A vehicle on insulating tyres must lose its static charge to a dissipative floor. This part is the contact under its rear end.

Datum: line of the fixing screws, y = 0, outward positive; floor z = 0.
- Frame: bare steel underside at z = 36, M5 threads at x = ±42 and ±126. A steel strip, 292 by 16 by 1.5 mm, presses the part on.
- A bumper's carrier stands at y = 21. Screw heads, 3.3 mm high, hang from the frame at y = -21.
- Resistance from frame to floor: below 1 MΩ.
- It must touch uneven floors all the time, driving either way at 1.5 m/s, and cross 10 mm sills without catching.
- It must not mark floors or lift the vehicle.
- Disinfectant, wet floors.
- 100 a year.

It has to conduct, bend and survive disinfectant, so it is carbon-filled EPDM of 100 Ω cm at most, 1.5 thick. The sheet is cured over a bent former and then slit; no closed mould is needed for 100 a year.

From its clamped root it drops 36 to the floor, 13 outside the screws and clear of the carrier. It then folds under and runs inward, to 59 behind the screws. The fold springs back when a step pushes it up.

Thirteen slits, 2 wide and 24 high, make fourteen fingers 19 wide, so each follows the floor by itself. The upper 12 stays whole and holds them together. The tips turn up by 12 at 45°, over the height of a sill.

The drop's resistance is 1 Ω m × 0.036/(14 × 0.019 × 0.0015) = 90 Ω. Contact with the floor will add most of the rest, and has to be measured. Carbon-filled rubber can leave black streaks, so whether this one marks the floor has to be tried as well.

The part in CadQuery (millimetres):

```python
"""Rear comb. Here the screws lie at y = -687 and outward is -y; z = 0 is the floor."""

import math
import cadquery as cq

LENGTH = 1423
CLEARANCE = 30
COMB_Y, COMB_FINGERS, COMB_PITCH, COMB_T, COMB_TIP = 700, 14, 21, 1.5, 12
PLATE = 8
FLOOR_Z = 44
FLOOR_UNDER = FLOOR_Z - PLATE
NOSE_SCREWS_X, COMB_STRIP, COMB_STRIP_Y = (-126, -42, 42, 126), (292, 16, 1.5), -687
COMB_SCREWS = [(x, COMB_STRIP_Y) for x in NOSE_SCREWS_X]


def polar(r, angle):
    return r * math.cos(math.radians(angle)), r * math.sin(math.radians(angle))


def comb(foot):
    """Earths the frame. It folds under at a step and springs back. The tips turn up to ride over edges"""
    t, top, y, r, root = COMB_T, FLOOR_UNDER, -COMB_Y, 10, COMB_STRIP_Y + COMB_STRIP[1] / 2
    toe, (u, v) = y + foot - COMB_TIP, polar(t, 135)
    outer, bend = r + t, math.tan(math.pi / 8)
    toe_start = toe - outer * bend
    (ox, oz), (ix, iz) = polar(outer * bend, 45), polar(r * bend, 45)

    body = (
        cq.Workplane("YZ")
        .moveTo(root, top)
        .lineTo(y + 2 + t, top)
        .tangentArcPoint((y, top - 2 - t), relative=False)
        .lineTo(y, outer)
        .tangentArcPoint((y + outer, 0), relative=False)
        .lineTo(toe_start, 0)
        .tangentArcPoint((toe + ox, oz), relative=False)
        .lineTo(y + foot, COMB_TIP)
        .lineTo(y + foot + u, COMB_TIP + v)
        .lineTo(toe - t * bend + ix, t + iz)
        .tangentArcPoint((toe_start, t), relative=False)
        .lineTo(y + outer, t)
        .tangentArcPoint((y + t, outer), relative=False)
        .lineTo(y + t, top - t - 2)
        .tangentArcPoint((y + t + 2, top - t), relative=False)
        .lineTo(root, top - t)
        .close()
        .extrude(COMB_FINGERS * COMB_PITCH / 2 - 1, both=True)
    )
    slots = (
        cq.Workplane("XY", origin=(0, 0, -1))
        .rarray(COMB_PITCH, 1, COMB_FINGERS - 1, 1)
        .rect(2, 2 * LENGTH)
        .extrude(25)
    )
    holes = (
        cq.Workplane("XY", origin=(0, 0, CLEARANCE))
        .pushPoints(COMB_SCREWS)
        .circle(5.5 / 2)
        .extrude(FLOOR_Z - CLEARANCE)
    )
    return body.cut(slots).cut(holes)


result = comb(72)
```
